- Job: the foot of one of four columns that carry a gantry robot. It spreads the column's load onto a concrete floor and lets the column be levelled.
- Datum: the column's axis.
- Column: 200 mm square tube, welded on centrally. On each side a 15 mm thick gusset runs out along the centreline to 195 mm from the axis.
- Floor anchors: four M20 studs on a 300 mm square. Each passes a loose-cut washer, 60 mm across with a 22 mm bore, welded on top of the plate.
- Levelling: the floor may be 10 mm out; M16 screws are to lift the foot.
- Load: 7 kN down. If the bridge hits its end stops, 8 kN sideways at 2.0 m height.
- Indoors; condensation can run down inside the column.
- 160 a year.

The sideways blow governs: 8 kN × 2.0 m = 16 kN m, which two anchors 300 mm from the other pair resist with 27 kN each. They pull 50 mm outside the column's face. A 400 mm wide, 25 mm thick plate has a section modulus of 400 × 25² / 6 = 41,700 mm³, so the stress there is 64 MPa even without the gussets.

A 400 mm square leaves 5 mm beyond the gussets' toes for their welds. S235 welds readily to the tube, and a flat outline with round holes can be plasma-cut.

The anchor holes are 45 mm, because the washers locate the studs; the 60 mm washers still bear all round. A like hole in the middle drains the column.

The four M16 levelling threads lie at 115 and 172 mm from the axes, turned by 90° from one to the next. There they clear the tube, gussets and washers. They are drilled 14 mm, which is too small for plasma in 25 mm plate, and tapped after welding.

The screws alone can't carry the foot: the blow puts about 27 kN on each of two tips of 200 mm², and 135 MPa crushes concrete. So they only hold the plate, 10 to 20 mm off the uneven floor, while the gap is filled with non-shrink grout, and the anchors are tightened once it has set. During the pour a foam strip, 50 mm wide and as high as the gap, lies from under the middle hole to the plate's edge; it is pulled out only when the grout has set. Without the channel that it leaves, grout would close the 45 mm hole and the column couldn't drain.

CAD program (CadQuery, mm):

```python
"""Base plate."""

import cadquery as cq

BASE, BASE_T, BASE_R = 400, 25, 40
ANCHOR_D, ANCHOR_SQUARE, LEVELLING_AT = 45, 300, (-115, 172)
LEVELLING_D = 16  # M16
x, y = LEVELLING_AT
LEVELLING_HOLES = [(x, y), (-y, x), (-x, -y), (y, -x)]  # their screws hold the plate up until the grout under it has set

plate = (
    cq.Workplane("XY")
    .box(BASE, BASE, BASE_T, centered=(True, True, False))
    .edges("|Z")
    .fillet(BASE_R)
    .faces(">Z")
    .workplane(origin=(0, 0, BASE_T))
    .hole(ANCHOR_D)  # the middle hole drains the column
    .faces(">Z")
    .workplane(origin=(0, 0, BASE_T))
    .rarray(ANCHOR_SQUARE, ANCHOR_SQUARE, 2, 2)
    .hole(ANCHOR_D)
    .faces(">Z")
    .workplane(origin=(0, 0, BASE_T))
    .pushPoints(LEVELLING_HOLES)
    .hole(LEVELLING_D)
)

result = plate
```
